Customers will bolt and unbolt tools here for years, so the last piece of the robot's wrist must follow ISO 9409-1-31.5-4-M5: spigot Ø40 h8, recess Ø20 H7, four M5 threads and a Ø5 H7 pin hole on a 31.5 mm circle.

z = 0 is the face that tools seat on, positive toward the arm. The reducer's output face is at z 12, with six M3 threads, 7 mm deep, on a 14 mm circle. Its Ø8 centre bore is open to the grease and must be shut. The Ø60 housing ends at z 8. It has a zero mark toward +Y, and your part needs a mark to face it. In its mouth sits a lip seal for a 45 mm shaft, from z 8 to 12, with its lip facing out against flux and dust. You push your part in past that lip.

Loads peak at 12 N m about the axis and 16 N m across it. M3 screws take 1.4 N m. Yearly need: 300.

A seal runs on this part and tools wear its threads, so I use stainless 303. It turns well and resists flux. Turning gives spigot, recess, journal and pilot a common axis.

From the face up there is a 2 mm spigot, a Ø60 rim to z 7, which leaves 1 mm to the housing, and then a Ø45 journal. The last 2 mm of the journal is a 30° cone down to 42.7 mm. It opens the outward-facing lip gently as the part goes in.

The Ø20 recess is 9 mm deep, so the M3 heads disappear in it and clamp a 3 mm floor. They hold 6 × 2.4 kN × 0.15 × 7 mm = 15 N m against 12. The margin is small, so these screws must be torqued and locked.

A Ø8 pilot, 2 mm long and set in sealant, centres the flange and shuts the grease bore. The M5 threads are blind. Through the full 12 mm they would open behind the seal, so flux and dust would get past it whenever the tool is off, and a screw that goes in more than 12 mm would run into the reducer. There is 8 mm of thread in holes drilled 10 mm deep, which leaves 0.7 mm of steel beyond the drill's point. The 2 mm under the thread is only 2.5 pitches, so it takes a bottoming tap. A tool's screws may go in 8 mm at most.

CAD program (FreeCAD, mm):

```python
"""Tool flange."""

import FreeCAD as App
import Part
from FreeCAD import Vector
from math import cos, radians, sin, tan

WRIST_LENGTH = 70
X, Y, Z = Vector(1, 0, 0), Vector(0, 1, 0), Vector(0, 0, 1)
LEAD_IN, SLIP = 0.4, 0.03  # chamfer on fits; clearance of a pilot
PIN_ROOM = 0.3  # locating pins are shut in between two blind holes
TAP_DRILL = {2.5: 2.05, 3: 2.5, 4: 3.3, 5: 4.2, 6: 5.0, 8: 6.8, 9: 8.25, 10: 8.5, 12: 11}
CLEAR = {2.5: 2.9, 3: 3.4, 4: 4.5, 5: 5.5, 6: 6.6, 10: 11}
TICK = 2


def circle_of(d, count, start=0.0):
    return [(d / 2 * cos(a), d / 2 * sin(a)) for a in (radians(start + 360 * k / count) for k in range(count))]


def chamfered(profile):
    """A profile's (diameter, z) points; a third value chamfers that corner."""
    points = []
    for before, here, after in zip(profile[-1:] + profile[:-1], profile, profile[1:] + profile[:1]):
        p, a, b = (Vector(q[0] / 2, q[1], 0) for q in (here, before, after))
        points += [p + (q - p).normalize() * here[2] for q in (a, b)] if len(here) > 2 else [p]
    return [(round(2 * p.x, 4), round(p.y, 4)) for p in points]


def lathe(profile):
    """Revolves a profile about z."""
    points = [Vector(d / 2, 0, z) for d, z in chamfered(profile)]
    outline = Part.makePolygon(points + points[:1])
    return Part.Face(outline).revolve(Vector(0, 0, 0), Z, 360)


def bore(points, d, depth):
    """Drills for holes that go up from the underside."""
    return [Part.makeCylinder(d / 2, depth, Vector(x, y, 0), Z) for x, y in points]


FLAT_CENTRE = 8  # the output's centre bore
FLAT_FACE, FLAT_OUT_CIRCLE = -12, 14
J6_SEAT = -46
J6_FACE = J6_SEAT + FLAT_FACE
J6_SEAL = (45, 55, 4)
FLANGE_SPIGOT, FLANGE_RECESS, FLANGE_CIRCLE, FLANGE_PIN, SPIGOT_HIGH = 40, 20, 31.5, 5, 2
PIN_LONG = 12
PIN_HOLE = PIN_LONG / 2 + PIN_ROOM
FLANGE_BACK = J6_FACE + WRIST_LENGTH
FLANGE_HOLES = circle_of(FLANGE_CIRCLE, 4, 45)
SEAL_LEAD, SEAL_LEAD_ANGLE = 2, 30  # this cone opens the J6 seal's lip, which faces out against flux and dust
TOOL_FLANGE = [
    (0, 9),
    (FLANGE_RECESS, 9),
    (FLANGE_RECESS, 0, LEAD_IN),
    (FLANGE_SPIGOT - 0.02, 0, LEAD_IN),
    (FLANGE_SPIGOT - 0.02, SPIGOT_HIGH),
    (60, SPIGOT_HIGH, 0.3),
    (60, 7, 0.3),
    (J6_SEAL[0], 7),
    (J6_SEAL[0], FLANGE_BACK - SEAL_LEAD),
    (J6_SEAL[0] - 2 * SEAL_LEAD * tan(radians(SEAL_LEAD_ANGLE)), FLANGE_BACK),
    (FLAT_CENTRE - SLIP, FLANGE_BACK),
    (FLAT_CENTRE - SLIP, FLANGE_BACK + 2, LEAD_IN),
    (0, FLANGE_BACK + 2),
]

part = lathe(TOOL_FLANGE)
part = part.cut(bore(FLANGE_HOLES, 5, 8))
part = part.cut(bore(FLANGE_HOLES, TAP_DRILL[5], 10))  # for a bottoming tap: the drill's point must not open behind the seal
part = part.cut(bore([(FLANGE_CIRCLE / 2, 0)], FLANGE_PIN, PIN_HOLE))
part = part.cut(bore(circle_of(FLAT_OUT_CIRCLE, 6), CLEAR[3], FLANGE_BACK))
part = part.cut(Part.makeCylinder(TICK / 2, 2, Vector(0, 30 - 1, SPIGOT_HIGH + 2.5), Y))

result = part
Part.show(result)
```
